A drone carries its battery behind the body, to balance weight at its nose. This part joins the two. Positions are along y, rearward from the craft's centre.

- Front seat: a square socket, 20.4 mm inside, from its shoulder at y 170 to its mouth at y 222.
- Rear seat, in the battery's cradle: the same section, from its mouth at y 290 to its shoulder at y 330.
- On each shoulder stands a square bush, 17.5 mm wide and 10 mm long, through which the leads pass. The part must go over both bushes.
- Two battery leads, each 6 mm thick, run from seat to seat and must be protected.
- Each seat has a 2.4 mm hole in its underside, at y 175 and y 325, for a locking screw.
- Load: 24 N downward at y 439. The cradle must not roll about y.
- Outdoor use; 25 a year.

A square tube does three jobs here: it carries the bending, it can't turn in its seats, and it covers the leads. I saw it from standard 20 × 20 × 1 mm 6063 tube, 160 mm long, so it reaches both shoulders. The seats leave 0.2 mm a side for glue.

The bending is greatest at the front seat's mouth: 24 N × (439 − 222) mm = 5.2 N m. The section modulus is 458 mm³, which gives 11 MPa. Strength therefore doesn't set the wall. The bushes do limit it: the 18 mm bore leaves 0.25 mm round each, and a 1.5 mm wall would not go over them.

A 1.7 mm hole through the lower wall, 5 mm from each end, takes a thread-forming screw that locks the tube should the glue let go. Only one wall is drilled. The tube is anodised against weather.

The part in CadQuery (millimetres):

```python
"""Tail boom."""

import cadquery as cq

SMALL_PILOT = 1.7
TAIL_BOOM_W, TAIL_BOOM_T, TAIL_BOOM_Y = 20, 1, (170, 330)  # square tube, its axis on z = 0; the pack's leads run in it
TAIL_BUSH_L = 10
TAIL_SCREW_YS = (TAIL_BOOM_Y[0] + TAIL_BUSH_L / 2, TAIL_BOOM_Y[1] - TAIL_BUSH_L / 2)  # a screw from below locks the boom in each seat

boom = (
    cq.Workplane("XZ", origin=(0, TAIL_BOOM_Y[1], 0))
    .rect(TAIL_BOOM_W, TAIL_BOOM_W)
    .rect(TAIL_BOOM_W - 2 * TAIL_BOOM_T, TAIL_BOOM_W - 2 * TAIL_BOOM_T)
    .extrude(TAIL_BOOM_Y[1] - TAIL_BOOM_Y[0])
)
screws = (
    cq.Workplane("XY")
    .pushPoints([(0, y) for y in TAIL_SCREW_YS])
    .circle(SMALL_PILOT / 2)
    .extrude(-TAIL_BOOM_W)
)

result = boom.cut(screws)
```
